Inside a sealed xenon arc lamp, traces of oxygen and water vapour attack the hot tungsten. We need a small piece that binds them for the lamp's whole life.

It sits on the anode's rod, which is ground tungsten, 3.5 mm in diameter. Take the anode's flat back face as the datum. The rod is free from there for 13 mm, and the piece should sit right against the face, where it is hottest. It is slid on from the rod's free end and must then stay put while the lamp is handled and burns level. The finished stem enters the lamp through a 15 mm bore.

Expect red heat or more, in xenon at up to 3 MPa. Nothing in the piece may give off gas or melt. We need 2,000 a year.

Tantalum suits this job: it takes up oxygen, hydrogen and nitrogen when hot, and melts only near 3,000 °C. As wire it offers a lot of surface in little room and needs no tooling beyond a former.

I wind 0.5 mm wire into eight turns. The wire is about 100 mm long, so it has some 156 mm² of surface. The turns stand 0.05 mm apart so that gas can get between them. The coil is 4.9 mm long, well inside the 13 mm of free rod, and 4.5 mm across, so it passes the 15 mm bore easily.

It holds itself. The bore is wound to 3.46 mm, 0.04 mm under the rod, and the coil is twisted on so that it opens slightly and then grips. Tantalum grows about 2e-6 per kelvin more than tungsten. Over 1,500 K that is 0.01 mm on the diameter, which alone does not open the grip. Whether the wire relaxes at that heat is to be tested. No braze or clip is added that could give off gas.

CAD program (FreeCAD, mm):

```python
"""Anode getter."""

import FreeCAD as App
import Part
from FreeCAD import Vector

rod_d = 3.5
getter_wire = 0.5
anode_turns = 8
turn_gap, coil_bore = 0.05, rod_d - 0.04  # between the turns of a coil, and its bore before it is twisted onto the rod
wire = getter_wire
turns = anode_turns

pitch = wire + turn_gap
helix = Part.makeHelix(pitch, turns * pitch, (coil_bore + wire) / 2)
helix.translate(Vector(0, 0, wire / 2))

path = helix.Edges[0]
start = path.valueAt(path.FirstParameter)
tangent = path.tangentAt(path.FirstParameter)
profile = Part.Wire(Part.Circle(start, tangent, wire / 2).toShape())

result = helix.makePipeShell([profile], True, True)
Part.show(result)
```
